- Drives one wheel of a heavy skate at up to 24 rpm, both ways.
- Datum: the wheel core's inner end face; distances run away from the wheel, along its axis.
- Driver: 24 teeth, module 3, 20 degrees, 87 mm from the axis, its teeth from 5.5 to 25.5 mm.
- Wheel core: a bore of 61.97 mm, free for 5 mm behind the end face. There the bearing starts.
- A spacer round the axle is 44 mm across, with a 48 mm collar that sits 2 to 5 mm inside the core and must stay captive.
- A case wall stands at 2 to 4 mm, with a 92 mm opening. A felt ring of 88 mm bore needs a round seat there.
- A fixed plate begins at 27 mm.
- Torque: 320 N m rated; 1,100 N m at worst, when the other wheel on that side lifts.
- Greased. 1,200 a year.

An 87 mm centre distance and 24 driving teeth fix 34 teeth at module 3. The face is 20 mm, like the driver's. At rated torque the tooth force is 320 / 0.051 = 6.3 kN, and the root stress about 6,300 / (20 x 3 x 0.37) = 280 MPa, with rare peaks of 970. Slow, reversing, heavily loaded teeth call for 16MnCr5, hobbed and case-hardened.

Behind the teeth a 90 mm neck passes through the wall with 1 mm to spare and stretches the felt. A ground spigot, 61.93 mm across and 4 mm long, centres the gear in the core's bearing bore and stops 1 mm short of the bearing.

Four 8 mm pin holes carry the torque: at worst 1,100 / 0.0375 / 4 = 7.3 kN a pin. Four M6 screws between them only hold the gear on; their heads are sunk 10.5 mm. All eight holes share a 75 mm circle. The 45 mm bore clears the spacer, and a 49 mm recess in the spigot traps its collar.

The part in CadQuery (millimetres):

```python
"""Wheel gear. Its spigot centres it; four spring pins carry the torque, 7.3 kN each at worst.

z = 0 is the toothed end, and z runs toward the wheel, whose core's end face lies at z = 25.5."""

import math
import cadquery as cq

PAN_T = 2
CASE_GAP = 2
GEAR_GAP = 1.5
MODULE = 3
WHEEL_FACE = 20
BACKLASH = 0.15
WHEEL_TEETH = 34
BEARING_OD = 62
SEAT_D = BEARING_OD - 0.03  # N7
SPIGOT_H = 4
SPACER_PLAY = 1
LONG_SPACER_OD = 44
COLLAR_D = 48
GEAR_BORE, GEAR_RECESS = LONG_SPACER_OD + SPACER_PLAY, COLLAR_D + SPACER_PLAY
GEAR_NECK_D = 90
GEAR_L = WHEEL_FACE + GEAR_GAP + PAN_T + CASE_GAP
GEAR_BOLT_R = 37.5
GEAR_HOLE = 6.6
GEAR_CBORE = 11
GEAR_CBORE_DEPTH = 10.5
GEAR_SCREW_ANGLES, GEAR_DOWEL_ANGLES = range(45, 360, 90), range(0, 360, 90)
DOWEL_D = 8


def polar(radius, angles):
    return [(radius * math.cos(math.radians(a)), radius * math.sin(math.radians(a))) for a in angles]


def tip_d(teeth):
    return MODULE * (teeth + 2)


def spur(teeth):
    """Outline of a 20 degree involute gear, with a tooth on +x."""
    pitch_r = MODULE * teeth / 2
    base_r, tip_r, root_r = pitch_r * math.cos(math.radians(20)), tip_d(teeth) / 2, pitch_r - 1.25 * MODULE

    def half_tooth(r):
        involute = lambda a: math.tan(a) - a
        return math.degrees((math.pi * MODULE / 2 - BACKLASH) / (2 * pitch_r) + involute(math.radians(20)) - involute(math.acos(min(base_r / r, 1))))

    radii = [root_r + (tip_r - root_r) * k / 6 for k in range(7)]
    outline = cq.Workplane("XY").moveTo(*polar(root_r, [-half_tooth(root_r)])[0])
    for k in range(teeth):
        middle, step = k * 360 / teeth, 360 / teeth
        rising = [polar(r, [middle - half_tooth(r)])[0] for r in radii]
        falling = [polar(r, [middle + half_tooth(r)])[0] for r in radii[::-1]]
        outline = (
            outline.spline(rising[1:], includeCurrent=True)
            .threePointArc(polar(tip_r, [middle])[0], falling[0])
            .spline(falling[1:], includeCurrent=True)
            .threePointArc(*polar(root_r, [middle + step / 2, middle + step - half_tooth(root_r)]))
        )
    return outline.close()


SPIGOT_D = SEAT_D - 0.04

result = (
    spur(WHEEL_TEETH)
    .extrude(WHEEL_FACE)
    .faces(">Z")
    .workplane(origin=(0, 0, 0))
    .circle(GEAR_NECK_D / 2)
    .extrude(GEAR_L - WHEEL_FACE)
    .faces(">Z")
    .workplane(origin=(0, 0, 0))
    .circle(SPIGOT_D / 2)
    .extrude(SPIGOT_H)
    .faces(">Z")
    .workplane(origin=(0, 0, 0))
    .cboreHole(GEAR_BORE, GEAR_RECESS, SPIGOT_H)  # for the long spacer's collar
    .faces(">Z")
    .edges(cq.selectors.RadiusNthSelector(-1))
    .chamfer(0.8)
    .faces("<Z")
    .edges("%CIRCLE")
    .edges(cq.selectors.RadiusNthSelector(0))
    .chamfer(0.8)
    .faces("<Z")
    .workplane(origin=(0, 0, 0))
    .pushPoints(polar(GEAR_BOLT_R, GEAR_SCREW_ANGLES))
    .cboreHole(GEAR_HOLE, GEAR_CBORE, GEAR_CBORE_DEPTH)
    .pushPoints(polar(GEAR_BOLT_R, GEAR_DOWEL_ANGLES))
    .hole(DOWEL_D)
)
```
